A plastic camera arm is screwed to the front of a rover. Its foot, 74 mm wide and 54 high, is flat, but the surface under it is not: in the middle lies an upright 40 mm wide, and on either side a cover plate stands in front of it. This part makes up the difference.

- The cover plates are 1 mm sheet with 0.07 mm of paint on each face. The gap between them is 44 mm, centred on the foot.
- Four M4 screws with 7.6 mm button heads pass through the foot into nuts in the upright's two slots, which are 6.2 mm wide and run its full height. The screws lie 10 mm to either side of the middle and 19 mm above and below it. Each clamps with about 500 N.
- The camera's aim must not drift as the joint settles.
- Dusty, dry hall.
- Five a year.

Without a filler, the screws would pull the plastic foot into a hollow 44 mm wide and 1.14 mm deep, and it would creep. The filler has to be hard, so I use the same 1 mm sheet as the cover plates, 5052, cut on the laser.

The plates' paint would stand 0.14 mm prouder than a bare shim. The screws would bend the foot by most of that, and it would creep the rest of the way until the metal stopped it, so the aim could drift. The shim is therefore painted on both faces, in one batch with the cover plates, 0.07 mm on each. That makes it 1.14 mm thick, level with them.

It is 40 mm wide, like the upright behind it, which leaves 2 mm to each cover plate, and 54 mm high like the foot, so no edge shows above or below. The corners have a 6 mm radius. Four 4.5 mm holes match the screws. Less its slots and its long edges, which are rounded by 1.5 mm, the upright backs some 1,300 mm² of the shim, so the screws' 2,000 N press on it with about 1.5 MPa, which is little. Under each screw's head, though, 500 N bear on 29 mm² of the foot, or 17 MPa. There the plastic creeps and the clamping force falls, so tighten the screws again after a day, before the camera is aimed.

The part in OpenSCAD (millimetres):

```openscad
// Mount shim.

$fn = 96;

sides = [-1, 1];
clear_m4 = 4.5;  // clearance hole
profile = 20;
half = profile / 2;
panel_t = 1;
mount_h = 54;
mount_holes = [for (s = sides, z = [-19, 19]) [s * half, z]];
length = 2 * profile;
width = mount_h;
thickness = panel_t;  // bare sheet; 0.07 of paint on each face brings it level with the cover plates
radius = 6;

module rounded_rectangle(size, r) {
    offset(r = r)
        square([size[0] - 2 * r, size[1] - 2 * r], center = true);
}

linear_extrude(height = thickness)
    difference() {
        rounded_rectangle([length, width], radius);
        for (place = mount_holes)
            translate(place)
                circle(d = clear_m4);
    }
```
